A toy's arm is posed by hand and should click from step to step, giving way at about 0.5 N m. This ring makes the clicks. Datum: the inside face of the shoulder wall; positive means away from it, along the axis.

The wall is 34.5 mm across and has 30 radial grooves, from radius 13 to 16.9 mm, 2.1 mm wide and 0.75 mm deep. The arm's axle is acetal and has a 6.6 mm post on the axis and two opposite keys, 4.8 mm wide, from radius 6.8 to 8.5 mm, which reach 3.4 mm past the face. The ring must turn with them and slide along them.

A coil spring, 11.8 mm outside and 9.4 mm inside, works between the ring and a washer at 16 mm. It is 10 mm long when seated, pushes with 18 N, and must never close solid (6 mm). 400,000 a year, run dry.

The keys are acetal, and acetal on acetal squeaks, wears and rubs at about 0.3; with 0.2 on the ridges, the arm would give way only well above 1 N m. So the ring must be moulded in PA6, not in acetal: it slides dry on the keys and the ABS grooves and springs back from thousands of clicks.

Six ridges, 0.7 mm high, spread the load evenly and match every fifth groove, which gives 12-degree steps. Their flanks rise at about 41 degrees. At the crest the spring pushes with 22 N, so without friction the ring gives way at 22 × tan 41° × 14.9 mm = 0.29 N m. Friction on ridges and keys should lift that to about 0.45 N m at a coefficient of 0.1, and to nearly 0.9 N m at 0.2; it must be tested.

The flange is 33.6 mm across and 2.6 mm thick, with two windows for the keys. Even lifted by 0.7 mm, it stays on them over its full thickness.

A 13 mm hub gives the spring its seat at 6 mm, and a 9 mm sleeve guides it from inside. The sleeve ends 1.1 mm short of the washer: enough for a click, and it stops the ring long before the spring closes.

CAD program (CadQuery, mm):

```python
"""Detent ring. Its ridges click in the grooves inside the torso's shoulder. Its sleeve meets the washer before the spring is solid.

Z = 0 is the inside face of the shoulder wall, and Z runs into the wall: the brief's positive distances are negative here.
"""

from math import radians, tan
import cadquery as cq

WALL = 2.0
RIB_DRAFT = 0.6

BARREL_HALF = 50.0
DETENT_R = 16.8
POST_D = 6.6
POST_END = 32.0
AXLE_KEY = (6.8, 8.5, -2.4, 2.4)


def lean(height, draft=RIB_DRAFT):
    return abs(height) * tan(radians(draft))


def ridges(count, inner, outer, z, foot, crest, height):
    """Radial ridges on a face, for a clutch or detent; a negative height points down."""
    sunk = -0.2 if height > 0 else 0.2
    ridge = (
        cq.Workplane("YZ", origin=(inner, 0, 0))
        .polyline([(-foot / 2, z + sunk), (foot / 2, z + sunk), (foot / 2, z), (crest / 2, z + height), (-crest / 2, z + height), (-foot / 2, z)])
        .close()
        .extrude(outer - inner)
    )
    return [ridge.rotate((0, 0, 0), (0, 0, 1), 360 * k / count) for k in range(count)]


def axle_keys(start, end, gap):
    x0, x1, y0, y1 = AXLE_KEY
    middle = (x0 + x1) / 2
    return (
        cq.Workplane("XY", origin=(0, 0, start))
        .pushPoints([(0, middle), (0, -middle)])
        .rect(y1 - y0 + 2 * gap, x1 - x0 + 2 * gap)
        .extrude(end - start)
    )


sleeve_end = POST_END + 1.1 + WALL - BARREL_HALF
bore_r = (POST_D + 0.5) / 2  # at Z = 0.1

# Half section: disc, shoulder and sleeve round the bore, each narrowing by its draft
ring = (
    cq.Workplane("XZ")
    .polyline([
        (bore_r - lean(0.1), 0),
        (DETENT_R, 0),
        (DETENT_R - lean(2.6), -2.6),
        (13 / 2 - lean(2.6 - 1), -2.6),
        (13 / 2 - lean(6 - 1), -6),
        (9 / 2 - lean(6 - 5), -6),
        (9 / 2 - lean(sleeve_end + 5), sleeve_end),
        (bore_r - lean(sleeve_end - 0.1), sleeve_end),
    ])
    .close()
    .revolve(360, (0, 0, 0), (0, 1, 0))
)
for ridge in ridges(6, 13.2, DETENT_R - 0.3, 0, 2, 0.4, 0.7):
    ring = ring.union(ridge)
ring = ring.cut(axle_keys(-4, 1, 0.1))

result = ring
```
